- Rear half of a toy robot's chest and hips. Together with the front half it traps the pegs of head and arms, which must turn and hold their pose.
- Datum: middle of the waist's joint face; z up, x across, seam at y 0. In mm.
- Neck peg: 6 across, seat at z 34.3. Shoulder pegs: 7 across, level at z 28.7, seats at x ±19.3. On each, measured from the peg's root (on the seat at the neck, 0.15 off it at the shoulders), a flange 1.5 thick begins at 5.9 (8 across on the neck, 9 on the shoulders) and an O-ring 6 × 1.5 is centred at 8.4.
- Wanted friction: neck 8 to 25 mN m, shoulders 15 to 40.
- Front half: carries the waist post, whose root is 9.9 across up to z 2.9. Three spigots, 4.05 across and 2 long, take 2 × 8 tapping screws at x ±7, z 22 and x 0, z 6.5.
- 70 N pull on any peg. The squeezed rings push the halves apart with about 14 N for good.
- Yearly need: 50,000.

Everything here hangs on half bores that meet the front's exactly, so I mould the shell in ABS with its ribs drawn straight from the seam.

Journal bores have 0.2 mm of play: 6.2 mm at the neck, 7.2 mm at the shoulders. The flanges bear behind their ribs; 70 N on a shoulder's 23 mm² is 3.1 MPa. Separate ribs squeeze the rings, with bores of 8.6 and 8.5 mm. These are eased at the seam, or the closing shells would nip the rubber.

Because the rings push for good, webs tie the two chest screw wells to the ring ribs beside them. The third well sits over the waist, where the shell closes on the post's root with a 10 mm half bore.

The hip's underside stays 0.15 mm above the joint face, so a gate mark there can't scrape. The vents are sunk only 0.4 mm, so the wall stays closed.

The part in build123d (millimetres):

```python
"""Torso back."""

import collections
import functools
import math
from build123d import *

WALL = 1.5
RIB = 1.2
DRAFT = 1.0
RELIEF = 0.4  # depth of grooves and panels
PAST = 0.8  # the middle of a half shell's oval lies this far past its seam, which gives it draft
FAR = 60  # through all
SCREW_L = 8
SCREW_HOLE_D = 2.3
BOSS_D = 4.2
WELL_D = 4.4
WELL_BOSS_D = 6.8
SPIGOT_L = 2
LEAD = 0.3  # lead-in chamfers
LINE_W = 0.5  # seam-like lines and notches
JOINT_PLAY, END_PLAY = 0.2, 0.15  # on the diameter; at each end
Peg = collections.namedtuple("Peg", "d grip flange_d flange_t squeeze")  # grip: from the seat to the face that holds the flange
SHOULDER_PEG = Peg(7, 5.6, 9, 1.5, 0.25)  # about 30 mN m
NECK_PEG = Peg(6, 5.6, 8, 1.5, 0.2)  # about 20 mN m
PEG_ROOT_R = 0.5
PEG_RIB = 1.6
RING_D, RING_CORD = 6, 1.5  # O-ring 6 x 1.5, EPDM 70 Shore A
RING_ENTRY = 15
HIP = [(-0.3, 6.6, 4.9, 4.9, 2.6), (1, 8.2, 6.5, 6.5, 2.7), (3, 9, 7.2, 7.3, 2.8), (5.5, 9.2, 7.4, 7.4, 2.8), (7.8, 8.6, 6.9, 7, 2.8), (9.2, 6.6, 5, 5.2, 2.6)]
BELLY = [(5, 7.2, 6.2, 6, 2.6), (9.5, 7.3, 6.3, 6.2, 2.6), (12, 8, 6.5, 6.5, 2.6), (16.5, 9.2, 6.9, 7.2, 2.6)]
CHEST = [(13, 6.5, 5, 5.2, 2.4), (13.8, 10.6, 6.9, 7.1, 2.5), (16.3, 14.8, 9.6, 8.6, 2.6), (18.7, 16.6, 12.1, 9.4, 2.6), (22.5, 18.2, 13.2, 10.4, 2.5), (26, 18.9, 13.1, 10.8, 2.5),
         (29, 19, 12.4, 10.6, 2.5), (32, 18.9, 10.9, 9.7, 2.5), (34.7, 18.3, 8.3, 7.7, 2.5), (36.5, 16.4, 5, 4.8, 2.5), (37.1, 13.5, 2.4, 2.4, 2.4)]
TORSO_ROOM = [(1.2, 5.5, 4.3, 4.3, 2.6), (4.5, 7, 5.2, 5.3, 2.7), (7.5, 6.4, 4.9, 4.9, 2.7), (10.5, 5.9, 4.7, 4.7, 2.6), (13.8, 6.7, 5, 5.1, 2.4),
              (16.5, 12, 7.4, 6.9, 2.5), (19.5, 15.2, 10.4, 8.1, 2.6), (22.5, 16.6, 11.3, 8.8, 2.5), (26, 17.3, 11.2, 9, 2.5),
              (29, 17.4, 10.5, 8.9, 2.5), (32, 17.2, 9, 8, 2.5), (34, 16.3, 6.4, 6, 2.5), (35.2, 14.8, 3.5, 3.5, 2.4)]
COLLAR_FRONT = [((15.1, 0, 35), (13.4, 0, 40.6), (14.9, -2.7, 35)), ((14.9, -2.7, 35), (13.3, -2, 40.3), (11, -7.2, 35.5)), ((13.4, 0, 40.6), (0, 0, 40.6), (13.3, -2, 40.3)),
                ((13.3, -2, 40.3), (0, -2, 40.3), (8.7, -6.6, 38.2)), ((8.7, -6.6, 38.2), (0, -6.6, 38.2), (2.3, -9.9, 35.3)), ((10.8, -7.2, 36.3), (8.7, -6.6, 38.2), (0, -13, 31.4)),
                ((10.8, -7.2, 36.3), (0, -13, 31.4), (0, -12.3, 29))]
COLLAR_BACK = [((15.1, 0, 35), (13.4, 0, 40.6), (14.9, -4.6, 35)), ((14.9, -4.6, 35), (13.3, -4.4, 40.2), (8, -8.4, 35)), ((13.4, 0, 40.6), (0, 0, 40.6), (13.3, -4.4, 40.2)),
               ((13.3, -4.4, 40.2), (0, -4.4, 40.2), (7.5, -8.2, 38.2)), ((0, -8.5, 33), (7.5, -8.2, 38.2), (0, -8.2, 38.2))]
COLLAR_FOOT = 29.5
NECK_Z, NECK_WELL_TAPER = 34.3, 8
NECK_WELL_FRONT = [(10.3, 2), (10, -1.8), (6.8, -5.6), (2, -9.2)]
NECK_WELL_BACK = [(10.3, 2), (9.9, -3.2), (5.5, -6.2)]
NECK_BOX_HALF, SHOULDER_RIB_FOOT = 5.6, 23
SHOULDER_X, SHOULDER_Z, SHOULDER_SLOT = 19.3, 28.7, (16.5, 36.3, 0.6)  # slot: x, z, radius
SHOULDER_SEAT_D, SHOULDER_SEAT_L, SHOULDER_SEAT_TAPER = 10.6, 4, 11
PISTON = (7, 2.2, 7.5, 15)  # x, radius, from, to
CHEST_DISH = (10.3, 23.8, 3)  # x, z, radius
CHEST_PANEL = [(0, 18), (4.6, 18), (1, 21), (1, 26.8), (9.4, 31.7), (9.4, 21.5), (8.4, 20.3), (9.2, 18), (12.3, 18.4), (11.2, 21.5), (11.2, 34), (0, 33)]
BELLY_PLATE = [(0.3, 11.4), (4.9, 11.4), (5.7, 16), (0.3, 16)]
BELT = [(0, 3.2), (4.8, 3.2), (5.8, 5.6), (11, 5.6)]
BUCKLE = [(0, 6.4), (4, 6.4), (5.2, 10), (0, 10)]
COLLAR_NOTCHES = [((0, -10.2, 35.4), (0, -12.7, 32)), ((6.2, -7.9, 37), (6.6, -8.8, 35.7)), ((12.5, -4.7, 37.4), (12.8, -4.9, 36.4))]
BACK_NOTCHES = [((12, -5.5, 37.5), (12.3, -5.7, 36.2))]
BACK_PLATE = [(0, 24.5), (3, 24.5), (4.2, 26.5), (4.2, 32), (0, 32)]
VENTS = (8.3, 27.5, 3, 2.1, 5, 1.1)  # x, z, count, pitch, length, width
CHEST_SCREWS, HIP_SCREW = (7, 22), (0, 6.5)  # x, z: the pair stands close under the rings of neck and shoulders, which push the shells apart
HIP_FLOOR, HIP_WEBS = 3, (1.6, 4.4)  # the post is rooted in the floor, which a web in each shell ties to the hip screw
POST_TOP = 2.9
POST_ROOT_D = 9.9
POST_PLAY = 0.1
HEAD_Z = 46.7
HEAD_HALF_H = 8.25


def tan(degrees):
    return math.tan(math.radians(degrees))


def sin(degrees):
    return math.sin(math.radians(degrees))


def cos(degrees):
    return math.cos(math.radians(degrees))


def both_sides(points):
    """A symmetric outline from its right half."""
    return points + [(-x, *rest) for x, *rest in reversed(points) if x]


def oval(a0, a1, b0, b1, fullness, under=None, widest=None):
    """A section between a0, a1 and b0, b1. Fullness 2 is an ellipse, 4 nearly square; below its widest line it may be another."""
    widest = (b0 + b1) / 2 if widest is None else widest
    points = []
    for turn in range(90, 450, 15):
        n, high = (fullness, b1 - widest) if sin(turn) > 0 else (under or fullness, widest - b0)
        reach = (abs(cos(turn)) ** n + abs(sin(turn)) ** n) ** (-1 / n)
        points.append(((a0 + a1 + (a1 - a0) * reach * cos(turn)) / 2, widest + high * reach * sin(turn)))
    return Face(Wire(Edge.make_spline(points, periodic=True, parameters=list(range(25)))))


def even(rows, count):
    """Rows at even steps, on curves that pass through the given ones without overshoot."""
    steps = [math.hypot(b[0] - a[0], max(abs(v - u) for u, v in zip(a[1:5], b[1:5]))) for a, b in zip(rows, rows[1:])]
    rates = [[(v - u) / h for u, v in zip(a, b)] for a, b, h in zip(rows, rows[1:], steps)]
    slopes = [rates[0], *([2 * p * q / (p + q) if p * q > 0 else 0 for p, q in zip(a, b)] for a, b in zip(rates, rates[1:])), rates[-1]]
    for i in range(count):
        s, k = i * sum(steps) / (count - 1), 0
        while k < len(steps) - 1 and s > steps[k]:
            s, k = s - steps[k], k + 1
        t, h = s / steps[k], steps[k]
        yield [(1 + 2 * t) * (1 - t) ** 2 * a + t * (1 - t) ** 2 * h * p + t * t * (3 - 2 * t) * b + t * t * (t - 1) * h * q
               for a, b, p, q in zip(rows[k], rows[k + 1], slopes[k], slopes[k + 1])]


def lofted(rows, plane=Plane.XY):
    """A smooth solid through rows of (place along the plane's normal, a0, a1, b0, b1, fullness)."""
    with BuildPart() as solid:
        loft([plane.offset(row[0]) * oval(*row[1:]) for row in even(rows, 2 * len(rows))])
    return solid.part


def panel(outline, keep):
    """The tool for a sunk panel on a face that looks toward -y: all in front of the outline, down to the solid keep."""
    with BuildPart() as tool:
        extrude(Plane.XZ.offset(-2 * PAST) * outline, amount=FAR, dir=(0, -1, 0))
        add(keep, mode=Mode.SUBTRACT)
    return tool.part


def stripe(points, width):
    """A narrow band along a line of points."""
    with BuildSketch() as band:
        with BuildLine():
            offset(Polyline(points), amount=width / 2)
        make_face()
    return band.sketch


def rod(start, end, radius):
    """A round-ended rod between two points."""
    way = Vector(end) - Vector(start)
    place = Plane(origin=start, z_dir=way)
    with BuildPart() as solid:
        with BuildSketch(Plane(start, place.z_dir, place.y_dir)):
            with Locations((way.length / 2, 0)):
                SlotCenterToCenter(way.length, 2 * radius)
            split(bisect_by=Plane.XZ)
        revolve(axis=Axis(start, way))
    return solid.part


def turned(profile, axis=Axis.Z, plane=Plane.XZ, rounds=()):
    """A solid of revolution; rounds are (corner, radius)."""
    with BuildPart() as solid:
        with BuildSketch(plane) as section:
            Polygon(*profile, align=None)
            for corner, radius in rounds:
                fillet(section.vertices().sort_by_distance(profile[corner])[0], radius)
        revolve(axis=axis)
    return solid.part


def drafted(outline, plane, length, taper=DRAFT):
    """An outline drawn out from a plane. Its walls lean in by taper, or out if that is negative."""
    way = plane.z_dir * math.copysign(1, length)
    with BuildPart() as solids:
        for face in outline.faces():
            with BuildPart() as solid:
                extrude(plane * face, amount=abs(length), dir=way)
                draft(solid.faces() - solid.faces().filter_by(plane), Plane(plane.origin, z_dir=way), taper)
    return solids.part


def polygon(points, corner_r=0):
    with BuildSketch() as outline:
        Polygon(*points, align=None)
        if corner_r:
            fillet(outline.vertices(), corner_r)
    return outline.sketch


def oblong(a0, a1, b0, b1):
    return [(a0, b0), (a1, b0), (a1, b1), (a0, b1)]


def posts(spots, diameter, length, plane=Plane.XZ, taper=DRAFT / 2):
    """Drafted round posts, or the tools for such holes, standing on the plane."""
    with BuildSketch() as circles:
        with Locations(*spots):
            Circle(diameter / 2)
    return drafted(circles.sketch, plane, length, taper)


def pair(x, z):
    return [(-x, z), (x, z)]


def ring_rib(size):
    """From a peg's seat to the two faces of the rib that squeezes its ring."""
    near = size.grip + END_PLAY + size.flange_t + LEAD
    return near, near + PEG_RIB


def peg_bores(size):
    """The tools for a peg's bores under its seat at z = 0, and for its ring's, which is eased at the seam so that the shells don't nip the ring."""
    r, ring, (near, far) = (size.d + JOINT_PLAY) / 2, RING_D / 2 + RING_CORD - size.squeeze, ring_rib(size)
    journal = turned([(0, RELIEF), (r + PEG_ROOT_R, RELIEF), (r + PEG_ROOT_R, 0), (r, -PEG_ROOT_R), (r, -size.grip - LEAD), (0, -size.grip - LEAD)])
    x, y = (ring - 0.01) * cos(RING_ENTRY), (ring - 0.01) * sin(RING_ENTRY)
    with BuildPart() as bore:
        with BuildSketch(Plane.XY.offset(LEAD - near)):
            Circle(ring)
            Polygon(*both_sides([(x, -y), (ring + LEAD, 0), (x, y)]), align=None)
        extrude(amount=near - far - 2 * LEAD)
    return [Rot(0, 0, 90) * journal, bore.part]


def screw_wells(spots, way, seam=0):
    """The tools for the stepped screw holes of a shell that lies toward way: a spigot's seat, a floor and a well."""
    r, floor, depth = BOSS_D / 2, SPIGOT_L + WALL, 1.5 * SCREW_L
    well = turned([(0, -SPIGOT_L), (r + 2 * SPIGOT_L * tan(DRAFT / 2), -SPIGOT_L), (r, SPIGOT_L), (SCREW_HOLE_D / 2, SPIGOT_L), (SCREW_HOLE_D / 2, floor),
                   (WELL_D / 2, floor), (WELL_D / 2 + depth * tan(DRAFT), depth), (0, depth)])
    return [Pos(x, seam, z) * Rot(-90 * way, 0, 0) * well for x, z in spots]


FRONT, BACK = -1, 1


def half_body(rows, side, inset=0):
    """The front or the back of a torso loft. Both are drawn facing -y."""
    depth = 2 if side == FRONT else 3
    return lofted([(r[0], inset - r[1], r[1] - inset, inset - r[depth], r[depth] - inset + 2 * PAST, r[4]) for r in rows])


def collar(side):
    """A block with its facets cut away."""
    with BuildPart() as solid:
        with Locations((0, PAST, COLLAR_FOOT)):
            Box(2 * SHOULDER_X, SHOULDER_X, SHOULDER_X, align=(Align.CENTER, Align.MAX, Align.MIN))
        for corners in COLLAR_FRONT if side == FRONT else COLLAR_BACK:
            for s in (-1, 1):
                a, b, c = (Vector(s * x, y, z) for x, y, z in corners)
                normal = (b - a).cross(c - a)
                split(bisect_by=Plane(a, z_dir=normal * math.copysign(1, normal.dot(a - Vector(0, 0, NECK_Z)))), keep=Keep.BOTTOM)
    return solid.part


def neck_well(side):
    outline = polygon(both_sides((NECK_WELL_FRONT if side == FRONT else NECK_WELL_BACK)[::-1]))
    return drafted(outline, Plane.XY.offset(NECK_Z).rotated((-DRAFT, 0, 0)), HEAD_HALF_H, -NECK_WELL_TAPER)


def raised(outline, skin):
    """A plate that stands on a face that looks toward -y."""
    with BuildPart() as plate:
        extrude(Plane.XZ * outline, amount=FAR / 4, dir=(0, -1, 0))
        add(Pos(0, -RELIEF, 0) * skin, mode=Mode.INTERSECT)
    return plate.part


def chest(side):
    skin = half_body(CHEST, side)
    with BuildSketch() as sunk:
        if side == FRONT:
            Polygon(*both_sides(CHEST_PANEL), align=None)
            with Locations(*pair(*CHEST_DISH[:2])):
                Circle(CHEST_DISH[2])
        else:
            with Locations(*pair(*VENTS[:2])), GridLocations(0, VENTS[3], 1, VENTS[2]):
                SlotOverall(*VENTS[4:])
    with BuildSketch() as plate:
        Polygon(*both_sides(BACK_PLATE), align=None)
    with BuildPart() as solid:
        add(skin)
        add(panel(sunk.sketch, Pos(0, RELIEF, 0) * skin), mode=Mode.SUBTRACT)
        if side == BACK:
            add(raised(plate.sketch, skin))
        add(posts(pair(*SHOULDER_SLOT[:2]), 2 * SHOULDER_SLOT[2], FAR / 4, Plane.XZ.offset(-2), -DRAFT), mode=Mode.SUBTRACT)
    return solid.part


def hip(side):
    """The hip ring with its belt line, which dips round the buckle in front."""
    half = BELT[1:] if side == FRONT else BELT[-1:]
    with BuildPart() as solid:
        add(half_body(HIP, side))
        add(panel(stripe([(-x, z) for x, z in half[::-1]] + half, LINE_W), half_body(HIP, side, RELIEF)), mode=Mode.SUBTRACT)
        if side == FRONT:
            with BuildSketch(Plane.XZ):
                Polygon(*both_sides(BUCKLE), align=None)
            extrude(amount=FAR, mode=Mode.SUBTRACT)
        split(bisect_by=Plane.XY.rotated((-DRAFT, 0, 0)).offset(0 if side == FRONT else END_PLAY))  # the back's gate mark clears the deck
    return solid.part


def torso_skin(side):
    x, r, low, high = PISTON
    belly = half_body(BELLY, side)
    with BuildSketch() as plates:
        Polygon(*BELLY_PLATE, align=None)
        mirror(about=Plane.YZ)
    with BuildPart() as skin:
        add(belly)
        if side == FRONT:
            add(raised(plates.sketch, belly))
        add(hip(side))
        add(chest(side))
        with Locations((-x, 0, (low + high) / 2), (x, 0, (low + high) / 2)):
            Cylinder(r, high - low, rotation=(0, 0, 90))
        add(collar(side))
        for s in (-1, 1):
            with BuildPart():  # the shoulder's seat
                add(posts([(0, 0)], SHOULDER_SEAT_D + 2 * SHOULDER_SEAT_L * tan(SHOULDER_SEAT_TAPER), SHOULDER_SEAT_L + 1,
                          Plane((s * (SHOULDER_X - SHOULDER_SEAT_L), 0, SHOULDER_Z), (0, 0, 1), (s, 0, 0)), SHOULDER_SEAT_TAPER))
                split(bisect_by=Plane((s * SHOULDER_X, 0, 0), z_dir=(s, -tan(DRAFT), 0)), keep=Keep.BOTTOM)
        for start, end in COLLAR_NOTCHES if side == FRONT else BACK_NOTCHES:
            for s in (-1, 1) if start[0] else (1,):
                add(rod((s * start[0], *start[1:]), (s * end[0], *end[1:]), LINE_W), mode=Mode.SUBTRACT)
        add(neck_well(side), mode=Mode.SUBTRACT)
        split(bisect_by=Plane.XZ)
    return skin.part


def ribs(boxes, taper=-DRAFT / 2, start=-1):
    """Ribs (x0, x1, z0, z1) that run from the seam to the wall, thickening as they go."""
    with BuildPart() as solid:
        for box in boxes:
            add(drafted(polygon(oblong(*box)), Plane.XZ.offset(start), FAR / 4, taper))
    return solid.part


TORSO_SCREWS = [*pair(*CHEST_SCREWS), HIP_SCREW]


def torso_room(side):
    """The inside of a torso shell, less the ribs round the pegs and their rings, and the bosses."""
    rib_x, floor, neck_rib, window = SHOULDER_X - SHOULDER_PEG.grip, NECK_Z - WALL, NECK_Z - NECK_PEG.grip, NECK_BOX_HALF - RIB
    outer, inner = (SHOULDER_X - depth for depth in ring_rib(SHOULDER_PEG))
    upper, lower = (NECK_Z - depth for depth in ring_rib(NECK_PEG))
    with BuildPart() as room:
        add(half_body(TORSO_ROOM, side))
        split(bisect_by=Plane((0, 0, HIP_FLOOR), z_dir=(0, tan(DRAFT), 1)))
        with BuildPart(mode=Mode.SUBTRACT):
            add(ribs([(-outer, outer, floor, HEAD_Z), (-NECK_BOX_HALF, NECK_BOX_HALF, lower, NECK_Z)]))
            add(ribs([(-window, window, neck_rib + PEG_RIB, floor), (-window, window, upper, neck_rib)], DRAFT / 2), mode=Mode.SUBTRACT)
            add(ribs([(s * rib_x, s * (rib_x + PEG_RIB), 0, HEAD_Z) for s in (-1, 1)]))
            add(ribs([(s * inner, s * outer, SHOULDER_RIB_FOOT, NECK_Z) for s in (-1, 1)]))
            # an angled web ties each chest boss to the ribs round the rings of neck and shoulder
            add(ribs([(s * window, s * NECK_BOX_HALF, SHOULDER_RIB_FOOT, lower + LEAD) for s in (-1, 1)]))
            add(ribs([(s * window, s * outer, SHOULDER_RIB_FOOT, SHOULDER_RIB_FOOT + RIB) for s in (-1, 1)]))
        web = HIP_WEBS[side == BACK] / 2
        add(ribs([(-web, web, 0, HIP_SCREW[1])]), mode=Mode.SUBTRACT)
        add(posts(TORSO_SCREWS, BOSS_D if side == FRONT else WELL_BOSS_D, FAR / 4, Plane.XZ.offset(-1), -DRAFT / 2), mode=Mode.SUBTRACT)
    return room.part


def torso_bores():
    """The tools for the half bores of neck and shoulders."""
    neck = [Pos(0, 0, NECK_Z) * bore for bore in peg_bores(NECK_PEG)]
    return [*neck, *(Pos(s * SHOULDER_X, 0, SHOULDER_Z) * Rot(0, s * 90, 0) * bore for s in (-1, 1) for bore in peg_bores(SHOULDER_PEG))]


@functools.cache
def make_torso_back():
    with BuildPart() as part:
        add(torso_skin(BACK))
        add(torso_room(BACK), mode=Mode.SUBTRACT)
        add(torso_bores(), mode=Mode.SUBTRACT)
        with Locations((0, 0, POST_TOP + LEAD)):  # it closes on the post's root
            Cylinder((POST_ROOT_D + POST_PLAY) / 2, 2 * HIP_FLOOR, rotation=(0, 0, 90), align=(Align.CENTER, Align.CENTER, Align.MAX), mode=Mode.SUBTRACT)
        add(screw_wells(TORSO_SCREWS, FRONT), mode=Mode.SUBTRACT)
    return part.part


result = make_torso_back()
```
